- Job: one of two lengthwise members at the foot of a wheeled robot's frame. Needed: 2 a year, one left, one right.
- Datum: mid-length, on the underside's centreline.
- Below: a 6 mm base plate, held by M6 screws from below at -200, 0 and +200.
- Ends: 25 mm square uprights stand on top, and 25 mm square cross members meet the inner side, all centred at -244.5 and +244.5.
- Outer side: a sheet skin, its inner face 15 from the centreline, held by an M5 screw at -87, 12.5 high.
- Load: half of a 94 kg robot, 461 N, taken at the middle of a 445 mm span between wheel axle and caster.
- Dry indoor use.

The uprights and cross members are 25 mm square, so a 25 × 3 square tube in 6063-T6 meets them flush and welds to them all round. Sawn to 514, it ends flush with the outer faces of the end members.

Bending is 461 × 445 / 4 = 51 N m. At a screw hole the section modulus drops to about 1,310 mm³, which gives 39 MPa. That is low enough for 6063 softened by welding.

A 3 mm wall is too thin for a good M6 thread, so the lower wall has three 9 mm holes for rivet nuts. The skin's screw gets a 7 mm hole at mid-height. It runs through both side walls, so one rail serves left and right. All holes are drilled after welding, when the frame has stopped moving.

The model, in CadQuery:

```python
"""Lower rail, drawn upside down: its underside is at z = 12.5. The origin is the tube's centre at mid-length, and x runs toward the robot's rear."""

import cadquery as cq

TUBE = 25
TUBE_WALL = 3
RIVET_NUT_D = {5: 7, 6: 9}
FRAME_FRONT = -200
FRAME_BACK = 314
RAIL_HOLE_DY = (-200, 0, 200)
SHELL_SCREW_Y = -30
FRAME_Y = (FRAME_FRONT + FRAME_BACK) / 2
RAIL_L = FRAME_BACK - FRAME_FRONT


def frame_tube(length, nuts, across, size=6):
    """Square tube along x: holes for rivet nuts of this size in its upper wall and for M5 ones through its sides."""
    return (
        cq.Workplane("YZ")
        .rect(TUBE, TUBE)
        .rect(TUBE - 2 * TUBE_WALL, TUBE - 2 * TUBE_WALL)
        .extrude(length / 2, both=True)
        .copyWorkplane(cq.Workplane("XY", origin=(0, 0, TUBE / 2)))
        .pushPoints([(x, 0) for x in nuts])
        .hole(RIVET_NUT_D[size], 2 * TUBE_WALL)
        .copyWorkplane(cq.Workplane("XZ", origin=(0, -TUBE / 2, 0)))
        .pushPoints([(x, 0) for x in across])
        .hole(RIVET_NUT_D[5], TUBE)
    )


result = frame_tube(RAIL_L, nuts=RAIL_HOLE_DY, across=[SHELL_SCREW_Y - FRAME_Y])
```
